- Holds a 400 V copper bar at a fixed distance from a second bar or from an earthed bracket.
- Both neighbours have flat faces, 50 apart and square to the post's axis. An M10 bolt comes through each on that axis.
- Worst load: in a short circuit, estimated to peak at 28 kA, two bars with centres 56 apart repel each other over 170 of length. That is 2e-7 x 28,000² / 0.056 x 0.17 = 480 N, pulling on the post.
- Room: on three of the five, the customer's M12 nuts with 24 mm washers sit on the same bar face, 41 from the axis.
- Setting: a basement substation, open to room air up to 40 °C and its dust.
- Five per transformer, 1,500 a year.

A post between two bolted faces needs a thread at each end and resin between the threads. I mould it in epoxy round two M10 brass inserts, 20 long and 18 across. In a length of 50 that leaves 10 of solid resin between them. The inserts lie flush, so the post seats on its resin.

The 480 N pulls the inserts outward. Each has a groove 4 wide and 1 deep that the resin fills, so it doesn't hold by its knurl alone. The body is 30 across at its ends and between the sheds. Beside an insert this leaves 452 mm² of resin, and 480 / 452 = 1.1 MPa.

Four sheds of 42 across, at a pitch of 12, make the path over a dusty surface longer than the straight 50. Their rims still clear the customer's washers by 41 - 21 - 12 = 8. Rims and hollows are rounded, and the flanks slope at 20°, so the post comes out of its mould.

CAD program (OpenSCAD, mm):

```openscad
// LV post.

$fn = 96;
eps = 0.01;

POST_INSERT_L = 20;
INSERT_D = 18;  // M10 insert, outside
INSERT_GROOVE = [4, 1, 10];  // width, depth, distance from the face
INSERT_BACK_R = 1.5;  // the buried end is rounded, as a sharp edge could crack the resin
LV_POST_L = 50;
LV_POST_D = 42;
LV_POST_ROOT = 30;
LV_SHEDS = [4, 7, 12, 2];  // number, height of the first, pitch, radius of their edges
SHED_FLANK = 20;  // slope of their faces

// The corner p between a and b, as an arc of radius r.
function corner(a, p, b, r) =
    r == 0 ? [p] :
    let (
        to_a = (a - p) / norm(a - p),
        to_b = (b - p) / norm(b - p),
        half = acos(to_a * to_b) / 2,
        centre = p + (to_a + to_b) / norm(to_a + to_b) * r / sin(half),
        start = p + to_a * r / tan(half) - centre,
        from = atan2(start.y, start.x),
        turn = sign(cross(p - a, b - p)) * (180 - 2 * half),
        steps = ceil($fn * abs(turn) / 360)
    )
    [for (i = [0:steps]) let (t = from + turn * i / steps) centre + r * [cos(t), sin(t)]];

// Outline through points [x, y, radius of the corner].
function rounded(points) =
    let (n = len(points), xy = [for (p = points) [p[0], p[1]]])
    [for (i = [0:n - 1]) each corner(xy[(i + n - 1) % n], xy[i], xy[(i + 1) % n], points[i][2])];

// Half the section of an insert with a groove that keys into the resin; its face lies on y = 0.
module insert_profile(d, length) {
    radius = d / 2;
    width = INSERT_GROOVE[0];
    depth = INSERT_GROOVE[1];
    at = INSERT_GROOVE[2];
    difference() {
        polygon(rounded([
            [-eps, eps, 0],
            [-eps, -length, 0],
            [radius, -length, INSERT_BACK_R],
            [radius, eps, 0]
        ]));
        translate([radius, -at]) square([2 * depth, width], center = true);
    }
}

// Half the section of a post: sheds with round edges and round hollows, and a neck at each end.
module post_profile(length, rim, root, sheds) {
    count = sheds[0];
    first = sheds[1];
    pitch = sheds[2];
    edge = sheds[3];
    slope = tan(SHED_FLANK);
    beyond = 1 / sin(SHED_FLANK) - 1;  // a sharp corner stands so many radii beyond its rounding
    crest = rim + edge * beyond;
    hollow = crest - pitch / 2 / slope;
    hollow_r = (root - hollow) / beyond;
    zigzag = [for (k = [0:2 * count - 2])
        [k % 2 == 1 ? hollow : crest, first + k * pitch / 2, k % 2 == 1 ? hollow_r : edge]];
    run_out = (crest - root) * slope;
    last = first + (count - 1) * pitch;
    polygon(rounded([
        [0, 0, 0],
        [root, 0, 0],
        [root, first - run_out, edge],
        each zigzag,
        [root, last + run_out, edge],
        [root, length, 0],
        [0, length, 0]
    ]));
}

// The resin body of a post insulator, with a pocket in each end where an M10 insert lies flush.
module post(length) {
    rotate_extrude()
        difference() {
            post_profile(length, LV_POST_D / 2, LV_POST_ROOT / 2, LV_SHEDS);
            mirror([0, 1]) insert_profile(INSERT_D, POST_INSERT_L);
            translate([0, length]) insert_profile(INSERT_D, POST_INSERT_L);
        }
}

post(LV_POST_L);
```
